In each pole of a three-pole 30 A circuit breaker, a coil lifts a 4.4 mm plunger, whose face has a 2.8 mm hole for a plastic striker, against a 1.4 N spring to trip on short circuit, and this part leads the flux round the coil from core to plunger. Measured down the coil's axis from the core's upper shoulder, the coil lies between 0.55 and 12.5 mm with a diameter of 11.7 mm; a 6.5 mm plastic tube holding core and plunger runs from 0 to 19 mm and is fitted from below, and a 3.4 mm neck on the core stands 1.2 mm above the shoulder. The case leaves the part 7.15 mm in front of the axis, 4.9 mm behind it, 10.3 mm across, and from 1.1 mm above the shoulder to 14.2 mm below; the coil's leads leave to the rear, the cabinet is at 40 °C, and 300,000 are needed a year.

The flux needs a closed steel path round the coil, with an opening for the leads. A U of 1 x 10 mm DC01 strip, open to the rear, gives both. It is pierced and bent in a progressive die, then zinc-plated.

The legs stand 13.1 mm apart inside, which leaves about 0.6 mm at each end of the coil. The web clears the coil by 0.25 mm.

The upper leg has a 3.5 mm hole for the core's neck, and the core's shoulder bears on its inner face. The lower hole is 6.7 mm, because the whole 6.5 mm tube has to pass up through it.

Pulling 1.4 N on the 9 mm² of steel in the plunger's face takes √(2 x 1.26e-6 x 1.4/9e-6) = 0.63 T, or 5.6 µWb. The 10 mm² strip carries that at 0.56 T. Beside the large hole 3.3 mm² remains for about half the flux, so 0.85 T, still below saturation.

The part in OpenSCAD (millimetres):

```openscad
// Yoke. x points to the front, y up and z across; the coil's axis is at
// x = 32.5, z = 0, and the core's upper shoulder at y = -3.5.

$fn = 96;

PLAY = 0.1;
COIL_X = 32.5;
YOKE = [[27.7, -17.1], [39.1, -17.1], [39.1, -3], [27.7, -3]];
YOKE_T = 1;
YOKE_R = 0.8;
YOKE_W = 10;
TUBE_D = 6.5;
CORE_NECK = 3.4;
YOKE_HOLES = [TUBE_D + 2 * PLAY, CORE_NECK + PLAY];
eps = 0.01;

// The area inside a U-shaped centre line, open towards -x, grown by grow.
module inside(path, radius, grow) {
    run_out = 2 * radius;
    offset(r = radius + grow)
        translate([path[0].x - run_out, path[0].y + radius])
            square([path[1].x - path[0].x + run_out - radius,
                    path[2].y - path[1].y - 2 * radius]);
}

// A U-shaped strip bent along its centre line.
module strip(path, thickness, width, radius) {
    centre_r = radius + thickness / 2;
    linear_extrude(width, center = true)
        intersection() {
            difference() {
                inside(path, centre_r, thickness / 2);
                inside(path, centre_r, -thickness / 2);
            }
            // square ends
            translate([path[0].x, path[0].y - thickness])
                square([path[1].x - path[0].x + thickness,
                        path[2].y - path[1].y + 2 * thickness]);
        }
}

difference() {
    strip(YOKE, YOKE_T, YOKE_W, YOKE_R);
    for (i = [0, 1])
        translate([COIL_X, YOKE[3 * i].y, 0])
            rotate([90, 0, 0])
                cylinder(d = YOKE_HOLES[i], h = YOKE_T + 2 * eps, center = true);
}
```
